- Joins a pump to its motor and carries the shaft's front bearing.
- Datum: shaft axis and the joint face toward the pump's cover.
- Cover: 164 mm register, 4 mm long; its middle reaches 19 mm behind the datum. Six M10 bolts on 218 mm, two of them level with the shaft, enter from the motor side.
- A 46 mm slinger turns 22 to 25 mm behind. Seal drips must run out below.
- Bearing: 62 × 16 mm, from 44 mm behind. Ahead of it sit a 36 mm circlip, put on the shaft from the pump side, and a 47 × 7 mm lip seal.
- Motor housing: face 77 mm behind, bore 144 mm, four M6 through bolts on 178 mm, at 45°. Its winding, 84 to 120 mm across, reaches forward to 65 mm.
- Loads: 24 kN rearward from the cover; on the bearing, 980 N toward the pump and 290 N radial.
- Dust and splashing, 40 °C; 5,000 a year.

Pump pressure, bearing thrust and the motor's alignment all meet in this part, so I make it one piece: a sand casting in iron, with its seats turned.

- **Pump flange:** 14.5 mm thick under the bolt heads, to hold the cover against 24 kN.
- **Drum:** 140 mm across with walls of 5 to 7 mm. Four outside ribs tie the two flanges together in line with the through bolts, which screw into a 16 mm motor flange.
- **Bearing seat:** the 62 mm bore steps down to 54 mm. That shoulder takes the thrust at 980/729 = 1.3 N/mm². A circlip groove behind holds the outer ring.
- **Way to the shaft:** a 44 mm passage ahead of the bearing lets the shaft's circlip in from the pump side. The lip seal then goes in front of it.
- **Drain:** a groove 6 mm deep runs down the joint face. It passes 2 mm behind the end of the cover's register, so drips get out.
- **Motor spigot:** 144 mm across and 5 mm long, to centre the housing.

The model, in build123d:

```python
"""Bracket. Z runs from the joint face toward the motor, and Y is up."""

from math import cos, radians, sin, tan
from build123d import *

DRAFT = 1.2
LEAD = 2
LEAD_SLOPE = tan(radians(20))
EDGE_BREAK, BEVEL = 0.5, 1  # cut on round rims; cast on lugged outlines, where it runs on through the stock
CASING_BACK = 44
RING_R = 101.5
LUG_R = 13
JOINT_CIRCLE = 218
JOINT_BOLTS = 6
COVER_RIM_T = 4
REGISTER_D = 164
REGISTER_L = 4
BEARING_OD = 62
BEARING_W = 16
BEARING_RELIEF = 54
FRONT_BEARING_AT = 92
LIP_OD = 47
LIP_W = 7
LIP_GAP = 5
BORE_CLIP = (65, 2)
BRACKET_AT = CASING_BACK + COVER_RIM_T  # the casing bolts clamp the cover's rim, iron on iron
BRACKET_L, BRACKET_FLANGE, DRUM_R, MOTOR_FLANGE_R, MOTOR_FLANGE_T = 77, 16.5, 70, 86, 16
SPIGOT_D, SPIGOT_L, BEARING_WALL, BEARING_BOSS, CLIP_WAY, DRIP = 144, 5, 28, 66, 44, (12, 6)
TIE_R, TIE_LUG, BOLT_SEAT, BOLT_SEAT_D = 89, 97, 14.5, 196
BEARING_FLOOR = FRONT_BEARING_AT - BRACKET_AT
LIP_FLOOR = BEARING_WALL + LEAD + LIP_W
RECESS_DEPTH = REGISTER_L + 0.5
CUT = Mode.SUBTRACT


def polar(r, angle):
    return r * cos(radians(angle)), r * sin(radians(angle))


def ring_of(r, count=4, start=45):
    return [polar(r, start + 360 * k / count) for k in range(count)]


def outline(corners, plane=Plane.XZ):
    """A closed sketch through corners (a, b) or (a, b, radius)."""
    with BuildSketch(plane) as sketch:
        Polygon(*[c[:2] for c in corners], align=None)
        for a, b, radius in (c for c in corners if len(c) == 3):
            fillet(sketch.vertices().sort_by_distance((a, b))[0], radius)
    return sketch.sketch


def steps(start, sizes):
    """The half section of a stepped bore or shaft from (diameter, end) pairs."""
    ends = [start] + [z for _, z in sizes]
    return outline([(0, start), *[(d / 2, z) for (d, to), since in zip(sizes, ends) for z in (since, to)], (0, ends[-1])])


def lead_in(d, mouth, length):
    """The half section of the cone at a bore's mouth; the length is negative where the bore runs toward -Z."""
    return outline([(0, mouth), (d / 2 + abs(length) * LEAD_SLOPE, mouth), (d / 2, mouth + length), (0, mouth + length)])


def joint_outline():
    """The lugged ring that casing, cover and bracket share."""
    with BuildSketch() as sketch:
        Circle(RING_R)
        with PolarLocations(JOINT_CIRCLE / 2, JOINT_BOLTS):
            Circle(LUG_R)
        fillet([v for v in sketch.vertices() if abs(Vector(v).length - RING_R) < 0.01], 10)
    return sketch.sketch


def joint_plate(height, foot=0, top=0):
    """The lugged ring, drafted from z = 0, with a bevel at its foot and its top."""
    with BuildPart() as plate:
        extrude(joint_outline(), height, taper=DRAFT)
        for end, bevel in ((0, foot), (-1, top)):
            if bevel:
                chamfer(plate.edges().group_by(Axis.Z)[end], bevel)
    return plate.part


JOINT_HOLES, TIE_HOLES = ring_of(JOINT_CIRCLE / 2, JOINT_BOLTS, 0), ring_of(TIE_R)


def rims(piece, d):
    """The round edges of one diameter, in order along Z."""
    return piece.edges().filter_by(GeomType.CIRCLE).filter_by(lambda e: abs(2 * e.radius - d) < 0.001).sort_by(Axis.Z)


def bracket_body(stock=0):
    """The bracket before boring: pump flange, ribbed drum, bearing wall and motor flange."""
    motor_flange, spigot, end = BRACKET_L - MOTOR_FLANGE_T, SPIGOT_D / 2 + stock, BRACKET_L + SPIGOT_L + stock
    wall, boss = BEARING_WALL, BEARING_BOSS
    with BuildPart() as flange:
        with BuildSketch() as lugged:
            Circle(MOTOR_FLANGE_R)
            with PolarLocations(TIE_LUG - 10, 4, 45):
                Trapezoid(24, 20, 78, rotation=-90)
            fillet(lugged.vertices(), 2)
        extrude(amount=MOTOR_FLANGE_T - BEVEL)
        draft(flange.faces() - flange.faces().filter_by(Axis.Z), Plane.XY, DRAFT)
        extrude(flange.faces().sort_by(Axis.Z)[-1], BEVEL + stock, taper=45)
    with BuildPart() as body:
        add(Pos(0, 0, BRACKET_FLANGE) * Rot(180, 0, 0) * joint_plate(BRACKET_FLANGE + stock, foot=BEVEL + BRACKET_FLANGE - BOLT_SEAT, top=BEVEL + stock))
        revolve(outline([(0, 5), (80, 5), (80, BRACKET_FLANGE), (DRUM_R, BRACKET_FLANGE, 4), (DRUM_R, motor_flange, 4), (80, motor_flange),
                         (80, BRACKET_L), (spigot, BRACKET_L), (spigot - stock / 5, end), (0, end)]), Axis.Z)
        add(Pos(0, 0, motor_flange) * flange.part)
        with BuildSketch(Plane.XY.offset(BRACKET_FLANGE)):
            with PolarLocations(DRUM_R, 4, 45):
                RectangleRounded(14, 13, 2)
        extrude(amount=motor_flange - BRACKET_FLANGE)
        revolve(Rot(0, 0, 150) * outline([(DRUM_R - 1, 34), (DRUM_R + 1.5, 34), (DRUM_R + 1.5, 54), (DRUM_R - 1, 54)]), Axis.Z, 22)  # pad for the rotation arrow
        revolve(outline([(0, -stock), (DRUM_R - 5, -stock), (DRUM_R - 7, wall, 4), (0, wall)]), Axis.Z, mode=CUT)
        revolve(outline([(0, boss), (39, boss, 2), (40, wall + 8, 4), (DRUM_R - 7, wall + 8, 4), (DRUM_R - 5, end), (0, end)]), Axis.Z, mode=CUT)
        half, deep = DRIP[0] / 2, DRIP[1]
        extrude(outline([(-half - 1, -3), (half + 1, -3), (half, deep, 3), (-half, deep, 3)]), RING_R + 1, dir=(0, -1, 0), mode=CUT)  # drains drum and cover
    return body.part


clip_at = BEARING_FLOOR + BEARING_W
with BuildPart() as bracket:
    add(bracket_body())
    revolve(steps(0, [(REGISTER_D, RECESS_DEPTH), (LIP_OD, LIP_FLOOR), (CLIP_WAY, BEARING_FLOOR - LIP_GAP), (BEARING_RELIEF, BEARING_FLOOR),
                      (BEARING_OD, clip_at), (BORE_CLIP[0], clip_at + BORE_CLIP[1] + 0.15), (BEARING_OD, BRACKET_L)]), Axis.Z, mode=CUT)
    revolve(lead_in(LIP_OD, BEARING_WALL, LEAD) + lead_in(BEARING_OD, BEARING_BOSS, -LEAD), Axis.Z, mode=CUT)
    revolve(outline([(BOLT_SEAT_D / 2, BOLT_SEAT, 0.4), (130, BOLT_SEAT), (130, 20), (BOLT_SEAT_D / 2, 20)]), Axis.Z, mode=CUT)
    chamfer([rims(bracket, d)[-1] for d in (BOLT_SEAT_D, SPIGOT_D)], EDGE_BREAK)
    with Locations(JOINT_HOLES):
        Hole(5.5)
    with Locations([(x, y, BRACKET_L) for x, y in TIE_HOLES]):
        Hole(3, MOTOR_FLANGE_T)

result = bracket.part
```
